A level crane jib, 50 mm wide, lies on top of a short 80 mm square column and sticks out far to the front, and this piece braces the corner between them. Measured from the column's front face and the top of its foot plate, the jib's underside is 123.5 mm up, the foot plate reaches 62.5 mm forward, its front bolts stand 32 mm forward and 72 mm to each side, and a stop nut under the jib begins 348 mm forward. Hook load and the jib's own weight bend the corner with about 0.77 kN m; column, jib and foot plate are of weldable steel, and the crane works outdoors, at 200 a year.

Without a brace, the whole moment passes through a seat only 80 mm long: 770 / 0.08 = 9.6 kN pulling and pushing at the welds. A plate that reaches 330 mm forward makes the seat 410 mm long and brings this down to 1.9 kN. It ends 18 mm short of the stop nut.

One upright plate in the jib's middle plane is enough, and it leaves the foot bolts free for a spanner. I laser cut it from 6 mm S235. At the column it is 123.5 mm deep; if it carried the full moment alone, that would be 770,000 / 15,250 mm3 = 50 MPa.

The lower edge slopes, because the moment in the plate falls toward its tip. The foot is 48 mm long and stays 14.5 mm inside the foot plate's edge, which leaves a ledge for the weld. I stop the two ends at 5 and 14 mm high, since a feathered point would melt away under the torch.

The model, in CadQuery:

```python
"""Jib knee, drawn lying flat: y is up, -x is forward, and the origin is where the column's front face meets the foot plate's top."""

import cadquery as cq

DECK_Z = 410
LID_T = 2.5
RECESS = 4
LID_Z = DECK_Z - LID_T
RIM_Z = LID_Z - RECESS
PLATE_T = 16
FOOT_T = 12
FOOT_Z = RIM_Z + PLATE_T
CAP_T = 6
JIB_Z = 590
JIB_H = 70
COLUMN_Z = FOOT_Z + FOOT_T
COLUMN_L = JIB_Z - JIB_H / 2 - CAP_T - COLUMN_Z
KNEE_T, KNEE_REACH, KNEE_FOOT, KNEE_TOE, KNEE_TIP = 6, 330, 48, 14, 5

top = COLUMN_L + CAP_T
result = (
    cq.Workplane("XY")
    .polyline([(0, 0), (0, top), (-KNEE_REACH, top), (-KNEE_REACH, top - KNEE_TIP), (-KNEE_FOOT, KNEE_TOE), (-KNEE_FOOT, 0)])
    .close()
    .extrude(KNEE_T)
)
```
